A toy robot's right wheel is driven by a motor and gears inside the leg. This is the half of their housing next to the wheel. It also ties thigh and shin together.

From the leg's seam: x backward, y up from the floor, z outward.
- Wheel axle, 2 mm, at (11, 11); the wheel's hub ends at z = -1.4.
- Gear pins 1.5 x 10 mm from z = -0.1, at (11, 19.2) and (3.5, 22.5). Gears start at z = 1.4 and reach 6.7 mm from their axes.
- Motor along x at y = 22.5, z = 4.6: 15.5 mm across, 12 over its flats, from x = -24.4 to -5.8; end bosses 4 mm; two solder tags at its tail, 1.6 mm wide, 5 mm above and below its axis.
- Lid: meets it at z = 4.6; 2 x 6 screws with 1.6 mm floors at (-11, 11.2), (21.6, 18.6), (-17, 33.9).
- Leg shells clamp a 1.5 mm thickness from z = 0: on 4.2 mm posts at (26.5, 12) and (-8, 36.4), on 2.4 mm dowels at (-21, 9.2) and (13, 34).
- Wheel torque up to 14 mN m; 850 mm drops. 200,000 a year.

Gear centres must stay true, so one ABS moulding holds pins, axle and motor, and the lid steadies their outer sides. All holes run along z and come straight from core pins.

The floor is 1.2 mm thick, too little to hold a shaft. Bosses under it reach z = -1.2, which gives the axle a bore 2.4 mm long and 2.1 wide, and the pins blind holes 1.35 mm deep. The axle's boss stops 0.2 mm short of the hub and takes its side thrust.

The motor lies in a deeper pocket with 0.05 mm under its flat, so that it can't spin. Half-round seats centre its end bosses, and the pocket's ends leave up to 0.1 mm each way.

Four flat ears, 1.5 mm thick, reach out to the leg's posts and dowels. Clamped there, they join both parts of the leg to the drive. In a drop, sharp corners at their roots would crack first, so a radius of 0.6 mm leads them into the case: beside and above each ear, and below the two that meet the motor's pocket. Three 5 mm posts take the lid's screws, with 4.4 mm of thread in each. The gear room's floor is rounded into its walls by 0.3 mm against cracks. Beside the axle's gear there is no room for more: the wall stands 0.34 mm off its teeth. With 0.6 mm, they would rub on the rounding about 0.05 mm above the floor when the wheel is pulled away from the case, before the gear's face met the floor.

The model, in build123d:

```python
"""Right gear case. It is drawn as the left one, z outward, and then mirrored: in the result, z points toward the body."""

import math
from functools import cache
from build123d import *

DRAFT = 1
ROOT = 0.3  # the radius where the gear room's floor runs into its walls: the axle gear's teeth pass 0.34 from them
EAR_ROOT = 0.6  # the radius where the ears run into the case
PLAY = 0.1  # a side, round the motor
SCREW_D, SCREW_L = 2, 6
PILOT_D = 1.6
BOSS_D = 4.2
HEEL_SCREW, SHIN_DOWEL, THIGH_SCREW, THIGH_DOWEL = (26.5, 12), (-21, 9.2), (-8, 36.4), (13, 34)
EAR_T, DOWEL_D = 1.5, 2.4  # the gear case's ears are clamped between the halves
MODULE = 0.4
Z_PINION = 9
Z_WHEEL = 32
CENTRES = MODULE * (Z_PINION + Z_WHEEL) / 2
TYRE_D = 22
WHEEL_GAP = 1.4
AXLE = (11, TYRE_D / 2)
IDLER = (AXLE[0], AXLE[1] + CENTRES)
CROWN_WAY = 156
CROWN = (IDLER[0] + CENTRES * math.cos(math.radians(CROWN_WAY)), IDLER[1] + CENTRES * math.sin(math.radians(CROWN_WAY)))
AXLE_D = 2
PIN_D = 1.5
PIN_FOOT = -0.1
CASE_WALL = 1.2
CASE_SPLIT = 4.6
MOTOR_D = 15.5
MOTOR_FLATS = 12
MOTOR_L = 18.6
MOTOR_NOSE = 4
MOTOR_FACE = -5.8
TAG_Y = 5
MOTOR_TAIL = MOTOR_FACE - MOTOR_L
CRADLE_FLOOR = CASE_SPLIT - MOTOR_FLATS / 2 - 0.05
CASE = [(2.7, 2.7, 8.2), (19.3, 2.7, 8.2), (19.3, 26.5, 7), (9, 31.6, 8), (-25.7, 31.6, 1.6), (-25.7, 13.5, 1.6), (2.7, 13.5, 1.5)]
LUGS, LUG_OUT = [((-11, 11.2), -90, 14), ((21.6, 18.6), 0, 10), ((-17, 33.9), 90, 12)], 2.3
CASE_SCREWS = [at for at, _, _ in LUGS]


def tan(degrees):
    return math.tan(math.radians(degrees))


def oblong(x0, y0, x1, y1, radius=0):
    return [(x0, y0, radius), (x1, y0, radius), (x1, y1, radius), (x0, y1, radius)]


def outline(corners, z=0, inset=0):
    """A closed wire through corners (x, y, radius), counter-clockwise, drawn in by inset."""
    spots = [Vector(p[0], p[1], z) for p in corners]
    ends = []
    for k, spot in enumerate(spots):
        come, go = (spot - spots[k - 1]).normalized(), (spots[(k + 1) % len(spots)] - spot).normalized()
        turn = math.atan2(come.cross(go).Z, come.dot(go))
        inward = Vector(-come.Y - go.Y, come.X + go.X).normalized()
        spot += inward * (inset / math.cos(turn / 2))
        radius = corners[k][2] if len(corners[k]) > 2 else 0
        radius = radius and max(radius - inset * math.copysign(1, turn), 0.15)
        run = radius * abs(math.tan(turn / 2))
        ends.append((spot - come * run, spot + inward * math.copysign(radius / math.cos(turn / 2) - radius, turn), spot + go * run, radius))
    edges = []
    for (a, middle, b, radius), after in zip(ends, ends[1:] + ends[:1]):
        edges += [Edge.make_three_point_arc(a, middle, b)] if radius else []
        edges.append(Edge.make_line(b, after[0]))
    return Wire(edges)


def stepped(corners, *levels):
    """A solid of one outline through levels (z, inset), straight from each to the next."""
    return Solid.make_loft([outline(corners, z, inset) for z, inset in levels], ruled=True)


def drafted(corners, root, tip, draft=DRAFT, inset=0):
    """An outline drawn from z = root to tip, narrowing by the draft."""
    return stepped(corners, (root, inset), (tip, inset + abs(tip - root) * tan(draft)))


def turned(*rings, at=(0, 0)):
    """A round solid about an upright axis, through rings (z, diameter)."""
    rim = [(0, 0, rings[0][0]), *[(d / 2, 0, z) for z, d in rings], (0, 0, rings[-1][0])]
    return Pos(*at) * Solid.revolve(Face(Wire.make_polygon(rim)), 360, Axis.Z).rotate(Axis.Z, 50)


def post(at, d, tip, root, draft=0.6):
    """A round post, or a core pin, of diameter d at its tip, which widens toward its root."""
    return turned((tip, d), (root, d + 2 * abs(root - tip) * tan(draft)), at=at)


def fin(x0, y0, x1, y1, tip, root=40):
    """A rib of that outline at its tip, which thickens toward its root."""
    return drafted(oblong(x0, y0, x1, y1), tip, root, -0.6)


def level(edges, z):
    """Those of the edges that lie at that height."""
    return edges.filter_by(Plane.XY).filter_by_position(Axis.Z, z - 0.01, z + 0.01)


def floored(room, z):
    """A pocket whose floor at z is rounded into its walls."""
    return room.fillet(ROOT, level(room.edges(), z))


def trough(room, mouth, radius):
    """An oblong pocket along x, open at z = mouth, with its corners rounded; its two ends stay square to the floor."""
    return room.fillet(radius, room.edges() - room.edges().filter_by(Axis.Y) - level(room.edges(), mouth))


def pilot(at, mouth, deep=SCREW_L):
    """The cored hole that a tapping screw cuts its thread in, with a lead-in."""
    way = math.copysign(1, deep)
    return turned((mouth - way, SCREW_D + 0.2), (mouth, SCREW_D + 0.2), (mouth + way * 0.3, PILOT_D), (mouth + deep, PILOT_D - abs(deep) * 0.018), at=at)


def bore(d, low, high):
    return turned((low, d + 0.4), (low + 0.2, d), (high - 0.2, d), (high, d + 0.4))


def blind(at, d, mouth, floor):
    return turned((mouth, d + 0.5), (mouth + math.copysign(0.25, floor - mouth), d), (floor, d), at=at)


CRADLE = oblong(MOTOR_TAIL - PLAY, CROWN[1] - MOTOR_D / 2 - PLAY, MOTOR_FACE + PLAY, CROWN[1] + MOTOR_D / 2 + PLAY, 0.4)
GEAR_ROOM = [*CASE[:4], (MOTOR_FACE + 0.1, CASE[3][1], 1.6), (MOTOR_FACE + 0.1, CASE[6][1], 1.6), CASE[6]]
# Place, hole and root of each ear; the second leans away from the case's corner, to leave its radius room
CASE_EARS = [(HEEL_SCREW, BOSS_D + 0.25, (18.6, 12)), (SHIN_DOWEL, DOWEL_D + 0.1, (-20.6, 14.2)), (THIGH_SCREW, BOSS_D + 0.25, (-8, 31)), (THIGH_DOWEL, DOWEL_D + 0.1, (11.2, 29.8))]


def motor_seats():
    """Half-round seats for the motor's two bearing bosses, and slots for its tags."""
    along = Pos(0, CROWN[1], CASE_SPLIT) * Rot(0, 90, 0)
    return [along * turned((MOTOR_TAIL - 4, MOTOR_NOSE + 0.05), (MOTOR_FACE + 1.6, MOTOR_NOSE + 0.05)),
            *[along * turned((MOTOR_TAIL - 4, 2.2), (MOTOR_TAIL + 0.5, 2.2), at=(0, y)) for y in (-TAG_Y, TAG_Y)]]


def on_floor(body, z, up=1):
    """A flat floor at z and a body that stands through it, with the corner between them rounded."""
    floor = Solid.make_box(400, 400, 50, Plane((-200, -200, z - 25 - 25 * up)))
    whole = floor + body
    return whole.fillet(EAR_ROOT, level(whole.edges(), z).filter_by(lambda edge: edge.length < 399))


def ears(height, core=True):
    """The four ears, drawn from z = 0 to height. With a core just inside the case's wall, the corners beside them are rounded."""
    with BuildPart() as plate:
        with BuildSketch():
            for at, hole, root in CASE_EARS:
                way = Vector(at) - Vector(root)
                with Locations(Pos(Vector(at) - way / 2) * Rot(0, 0, math.degrees(math.atan2(way.Y, way.X)))):
                    Rectangle(way.length, hole + 2.6)
                with Locations(at):
                    Circle(hole / 2 + 1.4)
                    Circle(hole / 2, mode=Mode.SUBTRACT)
            if core:
                add(Face(outline(CASE, inset=-0.03)))
        extrude(amount=height)
        if core:
            beside = lambda edge: any((edge.center() - Vector(*root, height / 2)).length < hole / 2 + 1.6 for _, hole, root in CASE_EARS)
            fillet(plate.edges().filter_by(Axis.Z).filter_by(beside), EAR_ROOT)
    return plate.part


@cache
def make_left_gear_case():
    """The deep half: it carries the pins and the motor, and the four ears that tie shin and thigh together."""
    with BuildPart() as case:
        add(drafted(CASE, 0, CASE_SPLIT, inset=-0.08))
        add(drafted(CRADLE, 0, CRADLE_FLOOR - CASE_WALL, inset=0.15 - CASE_WALL))
        add([post(at, BOSS_D + 0.8, CASE_SPLIT, 0, 1) for at in CASE_SCREWS])
        add([Pos(*at) * Rot(0, 0, way) * fin(-LUG_OUT - 0.6, -1.5, 0, 1.5, CASE_SPLIT, 0) for at, way, _ in LUGS])
        add([post(at, AXLE_D + 2, 0.2 - WHEEL_GAP, 0, 2) for at in (AXLE, IDLER, CROWN)])
        # The bodies that round the ears' roots lie a hair inside the case's own walls
        add(ears(EAR_T + EAR_ROOT) & on_floor(drafted(CASE, -0.5, CASE_SPLIT, inset=-0.08), EAR_T))
        add(ears(-EAR_ROOT, False) & on_floor(drafted(CRADLE, 0.5, CRADLE_FLOOR - CASE_WALL, inset=0.15 - CASE_WALL), 0.01, -1))  # below, at the motor's pocket
        add([floored(drafted(GEAR_ROOM, CASE_SPLIT, CASE_WALL, inset=CASE_WALL), CASE_WALL), trough(drafted([corner[:2] for corner in CRADLE], CASE_SPLIT, CRADLE_FLOOR, 0.6), CASE_SPLIT, 0.4)], mode=Mode.SUBTRACT)
        add([*motor_seats(), bore(AXLE_D + 0.1, 0.2 - WHEEL_GAP, CASE_WALL).moved(Pos(*AXLE))], mode=Mode.SUBTRACT)
        add([blind(at, PIN_D + 0.05, CASE_WALL, PIN_FOOT - 0.05) for at in (IDLER, CROWN)] + [pilot(at, CASE_SPLIT, -4.7) for at in CASE_SCREWS], mode=Mode.SUBTRACT)
    return case.part


result = mirror(make_left_gear_case(), Plane.XY)
```
